Design the plate that closes either end of a linear motor stage and stops a runaway carriage; 800 a year. Datum: the base's end face, x outward; y from the centre line; z from the machine, which only the base may touch.

- Base: M6 threads at y ±14, z 6 and y ±36/±47.5, z 14.5; M5 earth thread at y 0, z 6. Outside y ±68 it reaches x 4. Slot nuts 13 wide slide in at y ±62.5, below z 12.25.
- Side covers: reach x 4, y ±78 and z 60, with flanges inward to y ±46.5; M4 threads at y ±73.5, z 30 and y ±72.5, z 54.5.
- Top cover: reaches x 7; underside level at z 80.5 to y ±40.7, then 15° down. M4 screws at x 3.5: y 0, and 13 down each slope.
- Two buffers with M6 studs: y ±12.5, z 48; together 6.5 kN, without lasting damage.
- Wiped with isopropanol.

A runaway decides the material. The buffers push 33.5 mm above the upper base screws, where 2 × 54.5 − 4 × 6.6 = 83 mm of full thickness passes the bending on to the foot; the strips over the slot nuts' windows bear on nothing. At 7 mm thick the stress is 6,500 × 33.5/(83 × 7²/6), about 320 MPa. 6063-T6, at typically 215, would yield, and so would 6061-T6, at typically 275 and at least 240. The plate as drawn is too weak in either, so it must be milled from 7075-T6 plate, which yields at 460 or more, 1.4 times the stress. A crash test must confirm it.

The plate is milled from both sides and black anodised, with its threads and the seats of the screw heads masked, so that the screws earth it and the top cover. At 7 mm it ends flush with the top cover and leaves 1.5 on each side of the M4 threads in its upper edge, which follows the cover's slopes.

Rebates 4 deep take the base's ends and the side covers. The 3 mm left holds countersinks 2.45 deep; the lower ones just break the plate's edge, at 73.5 + 4.7 = 78.2. The base screws aren't sunk, because a crash pries on them. The foot stays 0.5 above the machine, and windows 16 wide let the slot nuts in.

The model, in FreeCAD:

```python
"""End plate. Lies on its outer face. The rebates take the base's lips and the side covers.

x here is the brief's y, y is its z, and z runs inward from the outer face, which is at the brief's x 7.
"""

from math import cos, radians, sin, tan
import FreeCAD as App
import Part
from FreeCAD import Vector

WIDTH = 156
EDGE_R = 4
SHEET = 2
CLEAR = {2.5: 2.9, 3: 3.4, 4: 4.5, 5: 5.5, 6: 6.6}
TAP_DRILL = {2.5: 2.05, 3: 2.5, 4: 3.3, 5: 4.2, 6: 5}
SINK = {2.5: 5.6, 4: 9.4}
RUN_OUT = 2.5  # drilled hole beyond a blind thread


def mirrored(points):
    return [(side * u, v) for side in (-1, 1) for u, v in points]


END_T, END_LIP, END_H = 7, 3, 74
END_LIFT, NUT_WINDOW = 0.5, (16, 28, 5.5)  # only the base bears on the machine; slot nuts slide in from the ends
SIDE_TOP = 60
OPENING = 93
PORTS = [(73.5, 30), (72.5, 54.5)]  # a side cover's screws; the lower countersink nicks the end plate's edge
REBATE_Y, REBATE_TOP, REBATE_SLOT = 68, SIDE_TOP + 0.3, 11
BASE_SCREWS = mirrored([(14, 6), (36, 14.5), (47.5, 14.5)])
SIDE_SCREWS = mirrored(PORTS)
BUFFERS = mirrored([(12.5, 48)])
STUD_D = 6
COVER_FLAT = 82
COVER_TOP = 82.5
COVER_SLOPE = 15
COVER_R = 3
COVER_THREAD = 9.5
SLOPE = radians(COVER_SLOPE)
CROWN_Y, CROWN_Z = COVER_FLAT / 2 - SHEET * tan(SLOPE / 2), COVER_TOP - SHEET
COVER_HOLE = 13
COVER_SEATS = [(s * (CROWN_Y + COVER_HOLE * cos(SLOPE)), CROWN_Z - abs(s) * COVER_HOLE * sin(SLOPE), s * COVER_SLOPE)
               for s in (-1, 0, 1)]  # y, z and lean of the screws on an end plate's edge
BASE_H = 22.5
SLOT_Y = 62.5
FRAME_EARTH = (0, 6)


def threads(places, d, depth):
    """The room of blind tapped holes."""
    thread = Part.makeCylinder(d / 2, depth, Vector(0, 0, -depth))
    pilot = Part.makeCylinder(TAP_DRILL[d] / 2, RUN_OUT, Vector(0, 0, -depth - RUN_OUT))
    room = thread.fuse(pilot)
    return [room.transformed(place.toMatrix()) for place in places]


def holes(points, d):
    return [Part.makeCylinder(d / 2, END_T, Vector(u, v, 0)) for u, v in points]


def upright_edges(shape):
    return [e for e in shape.Edges if abs(e.CenterOfMass.z - END_T / 2) < 0.01]


def end_blank():
    foot = CROWN_Y + (CROWN_Z - END_H) / tan(SLOPE)
    half = [(WIDTH / 2, END_LIFT), (WIDTH / 2, END_H), (foot, END_H), (CROWN_Y, CROWN_Z)]
    points = [Vector(u, v, 0) for u, v in half + [(-u, v) for u, v in reversed(half)]]
    blank = Part.Face(Part.makePolygon(points + points[:1])).extrude(Vector(0, 0, END_T))
    blank = blank.makeFillet(EDGE_R, [e for e in upright_edges(blank)
                                      if abs(e.CenterOfMass.x) > foot + 1 and e.CenterOfMass.y > BASE_H])
    blank = blank.makeFillet(COVER_R, [e for e in upright_edges(blank) if e.CenterOfMass.y > CROWN_Z - 0.01])
    width, height, radius = NUT_WINDOW
    window = Part.makeBox(width, height, END_T, Vector(-width / 2, -height / 2, 0))
    window = window.makeFillet(radius, upright_edges(window))
    return blank.cut([window.translated(Vector(u, v, 0)) for u, v in mirrored([(SLOT_Y, 0)])])


def end_edge_seats():
    return [App.Placement(Vector(y, z, END_T / 2),
                          App.Rotation(Vector(0, 0, 1), -lean) * App.Rotation(Vector(1, 0, 0), -90))
            for y, z, lean in COVER_SEATS]


plate = end_blank()

rebate = Part.makeBox(WIDTH / 2 - REBATE_Y, REBATE_TOP, END_T, Vector(REBATE_Y, 0, END_LIP))
slot = Part.makeBox((WIDTH - OPENING) / 2, REBATE_SLOT, END_T, Vector(OPENING / 2, REBATE_TOP - REBATE_SLOT, END_LIP))
slot_end = Part.makeCylinder(REBATE_SLOT / 2, END_T, Vector(OPENING / 2, REBATE_TOP - REBATE_SLOT / 2, END_LIP))
rebate = rebate.multiFuse([slot, slot_end]).removeSplitter()
plate = plate.cut([rebate, rebate.mirror(Vector(0, 0, 0), Vector(1, 0, 0))])

sinks = [Part.makeCone(SINK[4] / 2, CLEAR[4] / 2, (SINK[4] - CLEAR[4]) / 2, Vector(u, v, 0)) for u, v in SIDE_SCREWS]
plate = plate.cut(holes(SIDE_SCREWS, CLEAR[4])).cut(sinks)
plate = plate.cut(holes(BASE_SCREWS, CLEAR[6]) + holes(BUFFERS, STUD_D) + holes([FRAME_EARTH], CLEAR[5]))
plate = plate.cut(threads(end_edge_seats(), 4, COVER_THREAD))

result = plate.removeSplitter()
Part.show(result)
```
